An assembly machine's cabinet has a side opening that must be closed against dirt and fingers, while a feeder shelf and its leads pass through.

Measure from the middle of the opening, x to the right as seen from inside, y up.
- The opening is 430 wide and 684.5 mm high, framed by profiles with slots 8.2 mm wide and 12.5 mm deep. The closure slides into these slots before the last profile goes on; no screws.
- The shelf, 205 x 12.7 mm in section, passes through centred at (-97.5, 319.4). It vibrates slightly and must not touch.
- Two feeder leads pass at (-150, 260.8) through a snap-in grommet for a 22 mm hole.
- Mains leads run behind it, so an M6 earth stud will be welded to the inside at (80, 100).
- Indoor factory air; 12 a year.

The panel only closes a hole, so thin sheet is enough, but thin sheet would rattle in an 8.2 mm slot. I fold all four edges inward to an overall depth of 7.8 ± 0.2 mm, as a folded depth varies by about 0.2 mm either way. With 0.07 mm of powder coat on each face that makes 8.14 mm at most, so the panel slides in, with 0.06 to 0.46 mm of play. A nominal 8 mm could come out at 8.34 mm with its coat, 0.14 mm too much for the slot, and jam. The folds also stiffen the large face.

The material is 1.21 mm DC01 steel, which folds well and takes a welded stud. Laser cutting and folding need no tool of their own at 12 a year.

The panel is 454 x 708.5 mm. It enters each slot by 12 mm and leaves 0.5 mm at the bottom. The flanges stop short of the corners so that the folds do not collide.

The shelf window is 212 x 16 mm, which leaves 3.5 mm at each side and about 1.6 mm above and below the shelf. The lead hole is 22 mm, to suit the grommet.

The part in CadQuery (millimetres):

```python
"""Shelf panel."""

import cadquery as cq


class Span:
    def __init__(self, lo, hi):
        self.mid = (lo + hi) / 2
        self.size = hi - lo


THIN = 1.21
PLATE_13 = 12.7
TABLE_T = 18.5  # ground on both faces
TABLE_LENGTH = 1350
TABLE_TOP = 900
LOW_RAIL = 137
POST = 80
RAIL = 40
FRAME_TOP = TABLE_TOP - TABLE_T
TOP_RAIL = FRAME_TOP - RAIL / 2
OPENING = Span(LOW_RAIL + RAIL / 2, TOP_RAIL - RAIL / 2)
SIDE_LENGTH = TABLE_LENGTH - 2 * POST
MULLION_Y = (-145, 325)
BAY_EDGES = (-SIDE_LENGTH / 2 - RAIL / 2, *MULLION_Y, SIDE_LENGTH / 2 + RAIL / 2)
BAYS = [Span(a + RAIL / 2, b - RAIL / 2) for a, b in zip(BAY_EDGES, BAY_EDGES[1:])]
PANEL_DEPTH = 7.8  # within 0.2 either way; the coat adds 0.14, and the slot is 8.2 wide
PANEL_LAP = 12
SHELF_WINDOW = (212, 16)
FEEDER_LEAD_AT, LEAD_HOLE = cq.Vector(610, -230, 760), 22
SHELF_LEAD_AT = (BAYS[0].mid - FEEDER_LEAD_AT.y, FEEDER_LEAD_AT.z - OPENING.mid)
SHELF_Z, SHELF_TONGUE_Y = Span(-75 - PLATE_13, -75), Span(-385, -180)


def bent(plane, across, depth, thickness, length):
    """Sheet folded up square at both sides; the inner radius is one thickness."""
    side, t = across / 2, thickness
    return (
        cq.Workplane(plane)
        .moveTo(-side, depth)
        .lineTo(-side, 2 * t)
        .tangentArcPoint((2 * t, -2 * t))
        .lineTo(side - 2 * t, 0)
        .tangentArcPoint((2 * t, 2 * t))
        .lineTo(side, depth)
        .lineTo(side - t, depth)
        .lineTo(side - t, 2 * t)
        .tangentArcPoint((-t, -t))
        .lineTo(-side + 2 * t, t)
        .tangentArcPoint((-t, t))
        .lineTo(-side + t, depth)
        .close()
        .extrude(length / 2, both=True)
    )


def pan(width, length, depth, thickness):
    """A sheet with four flanges toward +z and a relief in each corner."""
    sides = bent("XZ", width, depth, thickness, length - 6 * thickness)
    ends = bent("YZ", length, depth, thickness, width - 6 * thickness)
    return sides.union(ends)


def window(at, size, depth, radius=2):
    return cq.Workplane("XY").center(*at).rect(*size).extrude(depth).edges("|Z").fillet(radius)


def wall_panel(bay):
    return pan(bay.size + 2 * PANEL_LAP, OPENING.size + 2 * PANEL_LAP, PANEL_DEPTH, THIN)


window_at = (BAYS[0].mid - SHELF_TONGUE_Y.mid, TABLE_TOP + SHELF_Z.mid - OPENING.mid)

result = (
    wall_panel(BAYS[0])
    .cut(window(window_at, SHELF_WINDOW, THIN))
    .cut(cq.Workplane("XY").center(*SHELF_LEAD_AT).circle(LEAD_HOLE / 2).extrude(THIN))
)
```
